- Stiffens the connector half of a rack unit's 1.5 mm rear panel and gives its screws a thread. It lies flat against the panel's inner face.
- Datum: x from the unit's middle, z from its underside, seen from the rear, mm.
- Rear panel screws M4: (-205, 27.5), (-205, 148), (-102, 163).
- Two mains inlets at (-162, 50) and (-71, 50): bodies 56 x 32, M3 screws 33 either side. Cords may be tugged with 100 N.
- Data connectors, with their collars, fill x -193.1 to -140.1, z 103.2 to 157.3.
- Vent field centred on (-55, 116), 125 x 45. A fan box, 132 x 52 inside with flanges above and below, is welded on behind it.
- Limits: another plate starts at x 22; panel flange at x -215 and z 173; tray wall up to z 19.
- 500 a year.

Thread length sets the thickness. In the 1.5 mm panel an M3 screw would hold by three turns; 3 mm of plate gives six turns, and over four for M4, without inserts or loose nuts behind crowded connectors.

The plate is 304 stainless, so that the fan box can be spot welded to it. It is laser cut, then drilled and tapped. It measures 226 x 150 mm, from x -212 to 14 and z 20 to 170, which clears the tray wall by 1 mm and the side flange by 3 mm.

Every opening is a little larger than what passes through it:

- inlets: 58 x 34 mm, 1 mm clear all round;
- data connectors: one shared window of 60 x 62 mm, since separate holes would leave slivers between them;
- vents: 130 x 50 mm, so that none of the field is covered.

A web of 17 mm remains between the data and vent windows.

The part in FreeCAD (millimetres):

```python
"""Backing plate, lying flat: x as in the brief, y is the brief's z, and the face at z 3 lies against the panel."""

import FreeCAD as App
import Part
from FreeCAD import Vector

SIDES = (-1, 1)
PLATE_T = 3
SCREW_ROW_HIGH = 163
PLATE_SCREWS = [(205, 27.5), (205, 148), (102, SCREW_ROW_HIGH)]
BACKING_SCREWS = [(-x, z) for x, z in PLATE_SCREWS]
PLATE_EDGE = 212
PLATE_LOW = 20
PLATE_HIGH = 170
BACKING_RIGHT = 14
VENT_AT = (-55, 116)
INLETS = [(-162, 50), (-71, 50)]
INLET_BODY = (56, 30, 28)
INLET_SCREW = 33
CONNECTOR_WINDOW = (-167, 130, 60, 62)
PLENUM = (130, 50)
INLET_SCREWS = [(x + s * INLET_SCREW, z) for x, z in INLETS for s in SIDES]


def rounded_block(x, y, width, height, radius):
    """A block of the plate's thickness, centred on x, y, with its upright edges rounded."""
    block = Part.makeBox(width, height, PLATE_T, Vector(x - width / 2, y - height / 2, 0))
    upright = [e for e in block.Edges if e.BoundBox.ZLength > PLATE_T / 2]
    return block.makeFillet(radius, upright)


plate = rounded_block(
    (BACKING_RIGHT - PLATE_EDGE) / 2,
    (PLATE_LOW + PLATE_HIGH) / 2,
    PLATE_EDGE + BACKING_RIGHT,
    PLATE_HIGH - PLATE_LOW,
    3,
)

for places, (width, height), radius in [
    ([CONNECTOR_WINDOW[:2]], CONNECTOR_WINDOW[2:], 2),
    (INLETS, (INLET_BODY[0] + 2, INLET_BODY[1] + 4), 1.5),
    ([VENT_AT], PLENUM, 2),
]:
    for x, y in places:
        plate = plate.cut(rounded_block(x, y, width, height, radius))

for d, places in [(4, BACKING_SCREWS), (3, INLET_SCREWS)]:
    for x, y in places:
        plate = plate.cut(Part.makeCylinder(d / 2, PLATE_T + 2, Vector(x, y, -1)))

result = plate
Part.show(result)
```
